The cable housing on a robot's moving carriage has three walls, and this part is the fourth. From the housing's front lower corner, the inside faces of the front and rear walls stand at 2.5 and 305.5 mm. A lid's skirt hangs outside this wall, down to a height of 176 mm. A toothed belt runs through the wall at right angles, between 146 and 172 mm from the front and between 6 and 11 mm high. The wall carries only its own load in traverse moves at 4 m/s², 50 N from a shelf and a hand leaning on it. 200 a year.

With hardly any load, the wall is a flat blank of 2.5 mm DC01, cut by laser and welded between its neighbours. It is 303 mm long to fit between them.

It is 194 mm high, so the lid's skirt overlaps it by 18 mm and no slot opens where they meet.

The belt passes through a notch in the lower edge, from 122 to 180 mm and 24 mm high. An open notch lets the finished housing be lowered over a belt that is already fitted; a closed window would not. It leaves 8 mm beside the belt at the narrower side and 13 mm above it. The notch's corners have a 3 mm radius. A round hole of 64 mm is cut in the same pass, 122 mm from the front and 88 mm up.

CAD program (build123d, mm):

```python
"""Housing side."""

from build123d import *

CUT = Mode.SUBTRACT
HOUSING_L = 308
HOUSING_T = 2.5
LEFT_HOLE_AT = (122, 88)
LEFT_HOLE = 64
BELT_NOTCH = (122, 180, 24)
LEFT_WALL_H = 194


def window(x0, x1, y0, y1, r=0, mode=CUT):
    with Locations(((x0 + x1) / 2, (y0 + y1) / 2)):
        if r:
            RectangleRounded(abs(x1 - x0), abs(y1 - y0), r, mode=mode)
        else:
            Rectangle(abs(x1 - x0), abs(y1 - y0), mode=mode)


with BuildPart() as side:
    with BuildSketch(Plane.YZ):
        window(HOUSING_T, HOUSING_L - HOUSING_T, 0, LEFT_WALL_H, mode=Mode.ADD)
        window(*BELT_NOTCH[:2], -10, BELT_NOTCH[2], 3)
        with Locations(LEFT_HOLE_AT):
            Circle(LEFT_HOLE / 2, mode=CUT)
    extrude(amount=HOUSING_T)

result = side.part
```
